Design the plate that carries a robot's control gear, so that it can be wired on the bench and then put into the cabinet through a door frame 566 x 552 mm clear.

Datum: the plate's centre, x right, y up. It is screwed to two bars with M8 threads at x = ±85 and ±250, y = ±230.

Gear on M5 screws: two servo drives at x = -195 and -80, y = 196 and -62; controller at x = 20 and filter at x = 105, both y = 188 and -10; battery box at x = 215, y = -32 and -80; a mounting rail at x = -235 and 115, y = -161. A circuit board takes M3 at x = 135 and 225, y = -131 and -191. An M6 earth screw goes at (135, -56).

The gear weighs about 12 kg. Nothing behind the plate can be reached once it is in. All metal cases must be earthed. 150 a year.

Since nobody can hold a nut behind it, every gear screw needs a thread in the plate. That sets the thickness: 6 mm gives M5 more than seven turns, where 2 mm sheet would give two and a half.

I laser-cut it from S235 at 540 x 500 mm. It passes the door frame with 13 mm at each side and still leaves 20 mm of metal outside the fixing holes' centres. The corners are rounded to 5 mm for handling.

The laser cuts the fixing holes and the cores for M5 and M6, 4.2 and 5 mm wide, in one setting, so the gear's pattern is true to the fixing holes. The four cores for M3 are 2.5 mm wide, less than half the plate's thickness, and too small for the laser to cut cleanly: it only marks their centres, and they are drilled. Twelve holes are then tapped M5, four M3 and one M6. The eight fixing holes are 9 mm, clear for M8.

The plate is zinc-plated, not painted, so that the gear's metal backs and the earth screw touch conducting metal. It stays flat, without flanges; at 6 mm it is stiff enough for 12 kg on eight screws.

The part in CadQuery (millimetres):

```python
"""Mounting panel."""

import cadquery as cq

RAIL_LEVELS = (262, 940)
OPEN_MIDDLE = sum(RAIL_LEVELS) / 2
PANEL = (540, 500, 6)
PANEL_SCREWS = ((-250, -85, 85, 250), 230)
BOXES = {"Servo drive": ((100, 240, 200), [(-195, 668), (-80, 668)]), "Motion controller": ((60, 180, 140), [(20, 690)]),
         "Mains filter": ((56, 180, 90), [(105, 690)]), "Battery box": ((40, 30, 26), [(215, 545)])}
DIN_RAIL, DIN_AT = 370, (-60, 440)
BOARD_AT = (180, 440)
BOARD_HOLES = (90, 60)
EARTH_AT = (135, 545)


def box_screws(name):
    (_, high, _), places = BOXES[name]
    return [(x, z + k * (high / 2 + 9)) for x, z in places for k in (-1, 1)]


def gear_screws():
    return [p for name in BOXES for p in box_screws(name)] + [(DIN_AT[0] + k * (DIN_RAIL / 2 - 10), DIN_AT[1]) for k in (-1, 1)]


def board_screws():
    return [(BOARD_AT[0] + x * BOARD_HOLES[0] / 2, BOARD_AT[1] + y * BOARD_HOLES[1] / 2) for x in (-1, 1) for y in (-1, 1)]


def panel_screws():
    return [(x, OPEN_MIDDLE + z * PANEL_SCREWS[1]) for x in PANEL_SCREWS[0] for z in (-1, 1)]


def on_panel(points):
    return [(x, z - OPEN_MIDDLE) for x, z in points]


panel = cq.Workplane("XY").box(*PANEL, centered=(True, True, False)).edges("|Z").fillet(5)
for points, d in ((panel_screws(), 9), (gear_screws(), 5), (board_screws(), 3), ([EARTH_AT], 6)):
    panel = panel.faces(">Z").workplane(origin=(0, 0, 0)).pushPoints(on_panel(points)).hole(d)

result = panel
```
